We trim a submersible with loose ballast on a rail under its stern, and the crew move it between sea and lake. I need one piece of that ballast, 1.9 kg in air, 108 a year.

Take the rail's top face and centre line as datum. Each piece has 26 mm of the rail's length to itself. Across the rail, the skids' inner faces stand 108 mm to either side. The hull's underside is 69 mm above the rail. Two M8 countersunk screws come up through the rail, 13 mm either side of the centre line, and reach 15 mm above its top face.

The pieces stay in sea water for days, get knocked on deck, and are screwed on and off often. They must not need paint.

The mass has to fit in a slice 26 mm wide, so the piece stands on edge across the rail. Flat bar of 25 × 50 mm, sawn to 190 mm, is 237 cm³. In 316 stainless that makes 1.9 kg. It leaves 1 mm between neighbours, 13 mm to each skid and 19 mm under the hull.

316 needs no paint, and its threads are strong enough for frequent changes, which lead's are not. But the screws are 316 too, and dry stainless on stainless galls and can seize, so the crew must coat the screws' threads with metal-free anti-seize paste at every change. The two M8 threads are in the narrow lower face, 26 mm apart and 17 mm deep, so the screws' 15 mm never reach the bottom. There are 8.5 mm of steel on each side of a thread.

The work is one saw cut, two holes and passivation. The piece is symmetrical, so the crew can put it on either way round.

The model, in CadQuery:

```python
"""Trim weight."""

from math import radians, tan
import cadquery as cq

SIDES = (-1, 1)  # starboard, port
PITCH = {3: 0.5, 4: 0.7, 5: 0.8, 6: 1, 8: 1.25, 10: 1.5, 16: 2}
TAP_DRILL = {3: 2.5, 4: 3.3, 5: 4.2, 6: 5, 8: 6.8, 10: 8.5, 16: 14}
WEIGHT_W, WEIGHT_T, WEIGHT_L, WEIGHT_SCREW = 25, 50, 190, 13


def tapped(m, deep):
    """A tapped hole going up from the origin, with its drill point."""
    r, top = TAP_DRILL[m] / 2, m / 2
    depth = deep + 2.5 * PITCH[m]
    return (
        cq.Workplane("XZ")
        .polyline([(0, 0), (top, 0), (top, deep), (r, deep), (r, depth), (0, depth + r * tan(radians(31)))])
        .close()
        .revolve(360, (0, 0), (0, 1))
    )


bar = cq.Workplane("XY").box(WEIGHT_W, WEIGHT_L, WEIGHT_T, centered=(True, True, False))
for s in SIDES:
    bar = bar.cut(tapped(8, 17).translate((0, s * WEIGHT_SCREW, 0)))

result = bar
```
